- Keeps a servo's live parts from touching the metal lid beneath them, at up to 7.2 V.
- It lies on the lid's floor, which is flat, 39.2×18.6 mm overall. A post fills each corner, 4.7 mm in from both edges. The posts' corners are rounded R2.8, and the floor's inside corners R1.6.
- Two motor tags stand 1.1 mm above the floor; soldered circuit board parts hang nearby.
- It must stay put when the lid is turned over for fitting, and must not ride up the posts.
- Air at 45 °C, with a warm motor above. 20,000 a year.

Only 1.1 mm separates the tags from the floor, so the insulation has to be thin. Polyester film of 0.2 leaves 0.9 there and is ample for 7.2 V. It is self-adhesive, so it stays in the lid when that is turned over, with no extra fixing.

The outline follows the floor, 0.3 inside it all round: 38.6 × 18.0 overall, with the four corners cut out for the posts. That margin lets a hand-placed film lie flat even if it is slightly off. The bare strip is at the foot of the walls. All corners are rounded, which suits a steel-rule die, and at 20,000 a year such a die is cheap per piece.

CAD program (CadQuery, mm):

```python
"""Insulator."""

import cadquery as cq

CASE_L = 40.8
CASE_W = 20.2
WALL = 0.8
RELIEF_SIZE = 4.7
RELIEF_R = 2.0
CUTTER_R = 1.6  # inside corners
FILM_T, FILM_INSET = 0.2, 0.3


def corner_squares(size, radius):
    """Four squares that reach in from the case's corners."""
    return (
        cq.Workplane("XY")
        .rarray(CASE_L, CASE_W, 2, 2)
        .rect(2 * size, 2 * size)
        .extrude(FILM_T)
        .edges("|Z")
        .fillet(radius)
    )


film = (
    cq.Workplane("XY")
    .rect(CASE_L - 2 * (WALL + FILM_INSET), CASE_W - 2 * (WALL + FILM_INSET))
    .extrude(FILM_T)
    .cut(corner_squares(RELIEF_SIZE + WALL + FILM_INSET, RELIEF_R + WALL + FILM_INSET))
    .edges("|Z")
    .edges(">X or <X or >Y or <Y")
    .fillet(CUTTER_R - FILM_INSET)
)

result = film
```
